A camera on a patrol robot needs a weatherproof housing, open at both ends, that hangs by one side from a tilting shaft which turns it with up to 12 N m. The shaft's flange has a 36 mm pilot and four M5 screws on a 50 mm circle at the housing's mid-length, and the 32 mm nut that clamps it must be tightened with a socket from the opposite side, through a hole that a 40 mm rubber plug then closes; inside goes a camera on a tray 113 mm wide, held by one M4 screw from below at mid-length. Caps plug 24 mm into both ends, each with M4 screws 137 mm from mid-length, two below at 18 mm each side, one on top and one on the outer side 10 mm below the axis; the room is 150 mm across, the length 306.8 mm, and 150 are needed a year.

The housing has one section from end to end, so I extrude it in 6063 and saw it to 306.8 mm. Bent sheet would need a long welded seam, and has the same thickness all round.

The section is an octagon, 134 mm across its flats, which gives flat faces for the flange, the screws and their sealing washers. Most walls are 4 mm. The two upright ones are 8, because the flange is screwed straight into one of them: M5 gets nine turns there, and 12 N m puts only 120 N on each screw. Between them 118 mm stay free, 2.5 mm more than the tray on each side.

After sawing, a 36 mm seat for the flange's pilot is milled in one thick wall, and a 40 mm hole opposite lets the socket through to the nut, and then takes the rubber plug. The holes for the M4 screws are 4.5 mm and drilled in a jig. Both ends stay plain, so the caps can seal on them.

The part in build123d (millimetres):

```python
"""Camera shell."""

import math
from collections import namedtuple
from functools import cache
from build123d import *

def sin(degrees):
    return math.sin(math.radians(degrees))


def cos(degrees):
    return math.cos(math.radians(degrees))


def tan(degrees):
    return math.tan(math.radians(degrees))


ROOT2 = math.sqrt(2)
SIDES = (-1, 1)
UP = (0, 0, 1)
DOWN = (0, 0, -1)
RIGHT = (1, 0, 0)
FORWARD = (0, -1, 0)
PITCH = {2: 0.4, 3: 0.5, 4: 0.7, 5: 0.8, 6: 1, 8: 1.25, 16: 1}  # M16 is a fine thread
CLEAR = {2: 2.4, 3: 3.4, 4: 4.5, 5: 5.5, 6: 6.6, 8: 9}
POD = 134
POD_L = 320
POD_WALL = 4
POD_PAD = 8
CAP_T = 5
POD_GASKET = 1.6
CAP_SCREW_Y = 137
CAP_SCREW_X = 18
SIDE_SCREW_Z = -10
SHELL_L = POD_L - 2 * (CAP_T + POD_GASKET)
FLANGE_PILOT = 36
FLANGE_CIRCLE = 50
NUT_ACCESS = 40  # for the socket that tightens the flange's nut
Bore = namedtuple("Bore", "at into d depth kind counterbore sink", defaults=(None, 0))


def through(at, into, d, depth, counterbore=None, sink=0):
    return Bore(tuple(at), tuple(into), d, depth, "through", counterbore, sink)


def tapped(at, into, d, depth, blind=True, sink=0):
    return Bore(tuple(at), tuple(into), d, depth, "blind tap" if blind else "tap", None, sink)


def pilot(bore):
    """Diameter and full depth of the drilled hole under a blind hole."""
    if bore.kind == "blind tap":
        return round(bore.d - PITCH[bore.d] + 0.01, 1), bore.depth + math.ceil(2.5 * PITCH[bore.d] * 2) / 2
    return (bore.d - 0.2, bore.depth + 1) if bore.kind == "ream" else (bore.d, bore.depth)


def cut_holes(bores):
    """Drills the listed holes in the part that is being built."""
    tools = []
    for bore in bores:
        r, lead = bore.d / 2, -2
        if bore.counterbore:
            side = [(bore.counterbore[0] / 2, lead), (bore.counterbore[0] / 2, bore.counterbore[1]), (r, bore.counterbore[1])]
        elif bore.sink:
            side = [(bore.sink / 2, lead), (bore.sink / 2, 0), (r, bore.sink / 2 - r)]
        else:
            side = [(r, lead)]
        if bore.kind in ("through", "tap"):
            side += [(r, bore.depth + 0.6), (0, bore.depth + 0.6)]
        else:
            d, depth = pilot(bore)
            side += [(r, bore.depth), (d / 2, bore.depth)] * (d < bore.d) + [(d / 2, depth), (0, depth + d / 2 / tan(59))]
        section = Face(Wire.make_polygon([(0, 0, lead)] + [(x, 0, z) for x, z in side]))
        tools.append(Plane(origin=bore.at, z_dir=bore.into) * Solid.revolve(section, 360, Axis.Z))
    add(tools, mode=Mode.SUBTRACT)


def slab(sketch, low, high, plane=Plane.XY, mode=Mode.ADD, taper=0):
    """Extrudes a sketch between two heights over a plane."""
    extrude(plane.offset(low) * sketch, amount=abs(high - low), dir=plane.z_dir * (1 if high > low else -1), taper=taper, mode=mode)


def polygon(points):
    """A sketch through points (x, y) or (x, y, corner radius)."""
    with BuildSketch() as sketch:
        Polygon(*[p[:2] for p in points], align=None)
        for p in points:
            if len(p) > 2 and p[2]:
                fillet(sketch.vertices().sort_by_distance((*p[:2], 0))[0], p[2])
    return sketch.sketch


def mirrored(half):
    """An outline from its right half."""
    return half + [(-p[0], *p[1:]) for p in half[::-1] if p[0]]


def discs(d, places=((0, 0),)):
    with BuildSketch() as sketch:
        with Locations(*places):
            Circle(d / 2)
    return sketch.sketch


def circle_of(d, count=4, start=0):
    return [(d / 2 * cos(start + 360 * k / count), d / 2 * sin(start + 360 * k / count)) for k in range(count)]


def octagon(flats, half_width=None, r=0):
    """A regular octagon; half_width moves its two upright flats inward."""
    a, w = flats / 2, half_width or flats / 2
    return polygon(mirrored([(a * tan(22.5), -a, r), (w, w - a * ROOT2, r), (w, a * ROOT2 - w, r), (a * tan(22.5), a, r)]))


ALONG_Y = Plane(origin=(0, 0, 0), x_dir=RIGHT, z_dir=FORWARD)  # sketch in x and z; heights run toward the front


def pod_outline():
    return octagon(POD, r=3)


def pod_room(play=0):
    return octagon(POD - 2 * (POD_WALL + play), POD / 2 - POD_PAD - play, 2)


def shell_holes(side):
    """The holes for M4 screws; side is the sign of x on the housing's outer side, and the flange is on the opposite wall."""
    ends = [s * CAP_SCREW_Y for s in SIDES]
    return ([through((s * CAP_SCREW_X, y, -POD / 2), UP, CLEAR[4], POD_WALL) for s in SIDES for y in ends] + [through((0, y, POD / 2), DOWN, CLEAR[4], POD_WALL) for y in ends]
            + [through((side * POD / 2, y, SIDE_SCREW_Z), (-side, 0, 0), CLEAR[4], POD_PAD) for y in ends] + [through((0, 0, -POD / 2), UP, CLEAR[4], POD_WALL)] * (side < 0))


def shell_flange_holes(side):
    return [tapped((-side * POD / 2, *p), (side, 0, 0), 5, POD_PAD, False) for p in circle_of(FLANGE_CIRCLE, start=45)]


def pod_shell(side):
    with BuildPart() as shell:
        slab(pod_outline(), -SHELL_L / 2, SHELL_L / 2, ALONG_Y)
        slab(pod_room(), -SHELL_L / 2, SHELL_L / 2, ALONG_Y, Mode.SUBTRACT)
        slab(discs(FLANGE_PILOT), 0, -side * POD, Plane.YZ, Mode.SUBTRACT)
        slab(discs(NUT_ACCESS), 0, side * POD, Plane.YZ, Mode.SUBTRACT)
        cut_holes(shell_holes(side) + shell_flange_holes(side))
    return shell.part


@cache
def make_camera_shell():
    return pod_shell(-1)


result = make_camera_shell()
```
